In a 220 V motor, something must keep the winding off the iron in each stator slot. From the motor's axis and a tooth's centre line: the slot's side lies 2.7 mm off that line from 22.7 to 32.8 mm out, its floor is square to the line at 32.8, and the far side mirrors this about a line at 15 degrees. Corners are R0.5, the mouth is 3 mm wide, and the rotor turns at 21 mm radius. The stack is 48 mm long. Wire of 0.84 mm is wound tightly against the sides, and a wedge later shuts the mouth from behind. The surface path from wire to iron must exceed 2.5 mm, at up to 120 °C. We use 600,000 a year.

Every tenth of a millimetre here is taken from the copper, so I use film and not a moulded sleeve. PET 0.25 mm thick folds to the slot's corners, stands 120 °C and is cheap enough for 600,000 pieces. It is cut flat on a steel-rule die and folded warm over a form.

The piece is 53 mm long and so stands 2.5 mm out of the stack at each end. A wire that leaves the slot must creep over that cuff before it meets iron. At the mouth the film doesn't stop at the tooth's corner: it turns down the mouth for 1.4 mm on each side. Those lips leave 2.5 mm open for the wedge, and they end about 0.7 mm short of the rotor. The winding presses the film against the teeth, so it needs no fastening of its own.

The model, in OpenSCAD:

```openscad
// Slot liner.

$fn = 96;

SHEET = 0.5;  // the stack is gauged and welded under the press, to 48 within 0.1
SHEETS = 96;
STACK_L = SHEET * SHEETS;
SLOTS = 12;
TOOTH_W = 5.4;
SHOE_U = 22.7;  // along a tooth: the back of its shoe
YOKE_U = 32.8;  // and the floor of its slots
SLOT_MOUTH = 3;
SLOT_R = 0.5;
// cuffs, and lips down the mouth: over 2.5 mm of creepage from wire to iron
LINER_T = 0.25;
LINER_OVER = 2.5;
LINER_LIP = 1.4;

HALF_SLOT = 180 / SLOTS;
LINER_L = STACK_L + 2 * LINER_OVER;

// along the middle of the slot: the end of the liner's lips
LIP_END = SHOE_U / cos(HALF_SLOT) - SLOT_MOUTH / 2 * tan(HALF_SLOT) - LINER_LIP;

function polar(r, degrees) = [r * cos(degrees), r * sin(degrees)];

// A point beside the tooth on X, carried over to the next tooth.
function across(p) = [
    p.x * cos(2 * HALF_SLOT) + p.y * sin(2 * HALF_SLOT),
    p.x * sin(2 * HALF_SLOT) - p.y * cos(2 * HALF_SLOT)
];

// A slot's wall beside the tooth on X: from that far down its mouth, round the shoe
// to the middle of its floor, and on to the next tooth.
function slot_corners(lip) =
    let (
        tip = [SHOE_U, SHOE_U * tan(HALF_SLOT) - SLOT_MOUTH / 2 / cos(HALF_SLOT)],
        near = [tip - polar(lip, HALF_SLOT), tip, [SHOE_U, TOOTH_W / 2], [YOKE_U, TOOTH_W / 2]],
        far = [for (i = [3:-1:0]) across(near[i])]
    )
    concat(near, [[YOKE_U, YOKE_U * tan(HALF_SLOT)]], far);

// The slot with all its corners rounded, its mouth running on past the lips.
module slot() {
    offset(r = SLOT_R)
        offset(r = -2 * SLOT_R)
            offset(delta = SLOT_R)
                polygon(slot_corners(LINER_LIP + 2 * SLOT_R));
}

linear_extrude(height = LINER_L)
    difference() {
        slot();
        offset(delta = -LINER_T) slot();
        // open the mouth, square to the lips
        rotate(HALF_SLOT)
            translate([LIP_END - 4 * SLOT_R, -SLOT_MOUTH])
                square([4 * SLOT_R, 2 * SLOT_MOUTH]);
    }
```
